Each supply enters a mixing valve through one of these, which houses a shut-off that also stops backflow; 8,000 are needed a year, for 8.6 bar and 82 °C. From the inlet face, a 1/2-14 NPT female thread (core hole 18.6 mm at least) with a screen's 18.7 mm sprung rim behind it, the flow rises to a male thread of the same size that ends 59.9 mm up and enters an elbow whose face is at 50 mm. The stem's axis crosses the flow 28.4 mm up and leans 15° above level towards the front: measured along it from the crossing, a nut with an M20 × 1.5 spigot 9.3 mm long and an 18 × 2 O-ring seats at 18.8 mm, and a 13 × 2 mm rubber disc under a 16 mm poppet closes towards the inlet at 2 mm behind the crossing, lifting 6.4 mm. The stem can press the poppet down with 2.1 kN, and fitters must see the flow direction.

The flow enters below the seat, turns through it along the leaning axis and leaves upward, so the inside is cored and the piece is sand cast in phosphor bronze. The mould parts on the plane that holds both axes. The flow arrows, one on each side, face the pull and draw cleanly.

The seat, its land and the nut's thread are machined along the stem's axis, so the poppet closes square. The seat has a 10.5 mm hole in a recess 14.4 mm across and 1.6 mm deep. The 2 mm disc is squeezed by 0.4 mm, then the poppet's rim meets the land and takes the 2.1 kN in its place.

The chamber round the lifted poppet is 21 mm across and leaves 145 mm² for the water, more than the seat's 87. Its wall is 3.25 mm, which at 8.6 bar carries 2.8 MPa. A cast hexagon at the inlet, 27.5 mm across flats, takes a spanner.

The part in CadQuery (millimetres):

```python
"""Stop body."""

import math
import cadquery as cq

NPT = (21.1, 1.814)  # 1/2-14 NPT (ASME B1.20.1); ports and spigots are cut on the taper, and the ports drawn at their mouth's size
NUT_THREAD = (20, 1.5)
NPT_TIP, NPT_TAPER, NPT_HIGH, NPT_HAND = 20.6, 1 / 16, 1.34, 8.13  # the standard's crest at the pipe's end, taper, thread height (crest and root truncated 0.12, of its 0.06 to 0.14) and hand-tight length
NPT_IN, NPT_DEEP = (NPT_HAND + turns * NPT[1] for turns in (1, 3))  # turns past hand tight: as wedged in the elbow; the inlet's thread
NPT_DRILL = 18.6  # 0.3 over the standard's tap drill, for the deepest thread that the lathe cuts; sealant fills the crests
NPT_RELIEF, NPT_CLEAR = 2, 3.2  # relief and drilled depth behind the thread
NUT_RING = (18, 2)
SQUEEZED = 0.8
GLAND_WIDE = 1.35
EDGE, DRAFT, PAD = 0.4, 1.2, 1.6  # edge break; draft and machining stock of the castings
AXIS_Z = 75
CORE_R = 2
ELBOW_DROP = 25
INLET_AF, INLET_H = 27.5, 8.8
BARREL = [(13.4, INLET_H), (15.25, 24), (11.3, 45.2)]
BONNET_Z, LEAN, BONNET_D, BONNET_S = 28.4, 15, 27.5, 18.8
ARROW_Z, ARROW_L, ARROW_W, ARROW_HEAD, ARROW_X = 19, 13, 1.8, 4, 15.8
STOP_TOP = AXIS_Z - ELBOW_DROP + NPT_IN
OUTLET_D, OUTLET_Z, INLET_FLOOR = 14, 37, NPT_DEEP + NPT_CLEAR
SEAT_S, SEAT_D, SEAT_T, SEAT_RECESS, CHAMBER_D, CHAMBER_S, THROAT_D, THROAT_Z = -2, 10.5, 3.5, 14.4, 21, (3.5, 9), 23, 33
DISC_T = 2
LAND_S = SEAT_S + SQUEEZED * DISC_T  # the poppet lands here, so the stem cannot crush the disc


def gland(ring):
    """Depth of an O-ring's groove from the face that it seals on, and its width."""
    return SQUEEZED * ring[1], GLAND_WIDE * ring[1]


def turned(points, rounded=0):
    """Solid turned about Z from (radius, station) points, closed along the axis."""
    start, end = (0, points[0][1]), (0, points[-1][1])
    section = cq.Sketch().polygon([start, *points, end, start])
    if rounded:
        section = section.vertices("not <X").fillet(rounded).reset()
    return cq.Workplane("XZ").placeSketch(section).revolve(360, (0, 0, 0), (0, 1, 0))


def hexagon(across):
    """Corners of a hexagon with flats facing +X and -X."""
    radius = across / 2 / math.cos(math.radians(30))
    angles = [math.radians(30 + 60 * i) for i in range(6)]
    return [(radius * math.cos(a), radius * math.sin(a)) for a in angles]


def pipe_r(along):
    """Radius of the crests of a 1/2 NPT pipe, so far from its end."""
    return (NPT_TIP + along * NPT_TAPER) / 2


def pipe_port(deep=NPT_DEEP):
    """Half section of a 1/2 NPT port, from its face inward."""
    return [(NPT[0] / 2, 0), (NPT[0] / 2, deep + NPT_RELIEF), (NPT_DRILL / 2, deep + NPT_RELIEF), (NPT_DRILL / 2, deep + NPT_CLEAR)]


def pipe_end(z, length=NPT_DEEP):
    """Half section of a 1/2 NPT spigot that ends at z."""
    return [(pipe_r(length), z - length), (pipe_r(NPT_HIGH), z - NPT_HIGH), (pipe_r(0) - NPT_HIGH, z)]


NUT_SEAT_R = NUT_RING[0] / 2 + gland(NUT_RING)[0]
NUT_DRILL = NUT_THREAD[0] - NUT_THREAD[1]
BONNET_BORE = [  # (radius, S)
    (NUT_SEAT_R + EDGE, BONNET_S), (NUT_SEAT_R, BONNET_S - EDGE), (NUT_SEAT_R, BONNET_S - gland(NUT_RING)[1]),
    (NUT_THREAD[0] / 2, BONNET_S - gland(NUT_RING)[1]), (NUT_THREAD[0] / 2, CHAMBER_S[1] - CORE_R), (NUT_DRILL / 2, CHAMBER_S[1] - CORE_R),
    (NUT_DRILL / 2, LAND_S), (SEAT_RECESS / 2, LAND_S), (SEAT_RECESS / 2, SEAT_S), (SEAT_D / 2, SEAT_S), (SEAT_D / 2, SEAT_S - SEAT_T - 0.5)]


def on_bonnet(body):
    """Move a body from the Z axis to the bonnet's leaning axis."""
    return body.rotate((0, 0, 0), (1, 0, 0), 90 - LEAN).translate((0, 0, BONNET_Z))


def flow_arrow():
    """Raised arrow on the +X side, widening with draft into the barrel."""
    depth = 2
    neck, tip = ARROW_Z + ARROW_L - ARROW_HEAD, ARROW_Z + ARROW_L
    half = [(ARROW_W / 2, ARROW_Z), (ARROW_W / 2, neck), (ARROW_HEAD / 2, neck)]
    points = [*half, (0, tip), *[(-y, z) for y, z in half[::-1]]]
    face = cq.Workplane("YZ", origin=(ARROW_X, 0, 0)).polyline(points).close().val()
    root = face.offset2D(depth * math.tan(math.radians(3 * DRAFT)), "intersection")[0]
    root = root.moved(cq.Location(cq.Vector(-depth, 0, 0)))
    return cq.Workplane(obj=cq.Solid.makeLoft([face, root], True))


def stop_outside():
    """The stop body as the pattern forms it, parted at x = 0."""
    inlet = cq.Workplane("XY").polyline(hexagon(INLET_AF)).close().extrude(INLET_H)
    barrel = (
        cq.Workplane("XZ")
        .moveTo(*BARREL[0])
        .threePointArc(BARREL[1], BARREL[2])
        .lineTo(0, BARREL[2][1])
        .lineTo(0, INLET_H)
        .close()
        .revolve(360, (0, 0, 0), (0, 1, 0))
    )
    bonnet = on_bonnet(cq.Workplane("XY").circle(BONNET_D / 2).extrude(BONNET_S))
    arrow = flow_arrow()  # flow arrows
    return inlet.union(barrel).union(bonnet).union(arrow).union(arrow.mirror("YZ"))


def stop_rooms():
    """The cored throat under the seat, the chamber over it and the outlet."""
    throat = turned([(NPT_DRILL / 2 - PAD - CORE_R, INLET_FLOOR - 4), (THROAT_D / 2, INLET_FLOOR + 4), (THROAT_D / 2, THROAT_Z)], CORE_R)
    under_seat = cq.Workplane("XY", origin=(0, 0, SEAT_S - SEAT_T)).rect(80, 80).extrude(-40)
    throat = throat.intersect(on_bonnet(under_seat))

    chamber = turned([(CHAMBER_D / 2, s) for s in CHAMBER_S], CORE_R)

    above_slope = (
        cq.Workplane("YZ")
        .polyline([
            (-OUTLET_D, OUTLET_Z - OUTLET_D), (OUTLET_D, OUTLET_Z + OUTLET_D),
            (OUTLET_D, STOP_TOP + 5), (-OUTLET_D, STOP_TOP + 5)])
        .close()
        .extrude(OUTLET_D, both=True)
    )
    outlet = (
        turned([(OUTLET_D / 2, BONNET_Z), (OUTLET_D / 2, STOP_TOP)])
        .intersect(above_slope)
        .edges("%ELLIPSE")
        .fillet(CORE_R)
    )
    return throat.union(on_bonnet(chamber)).union(outlet)


STOP_SPIGOT = pipe_end(STOP_TOP, STOP_TOP - BARREL[2][1])

result = (
    stop_outside()
    .union(turned(STOP_SPIGOT))
    .cut(stop_rooms())
    .cut(turned(pipe_port()))
    .cut(on_bonnet(turned(BONNET_BORE)))
)
```
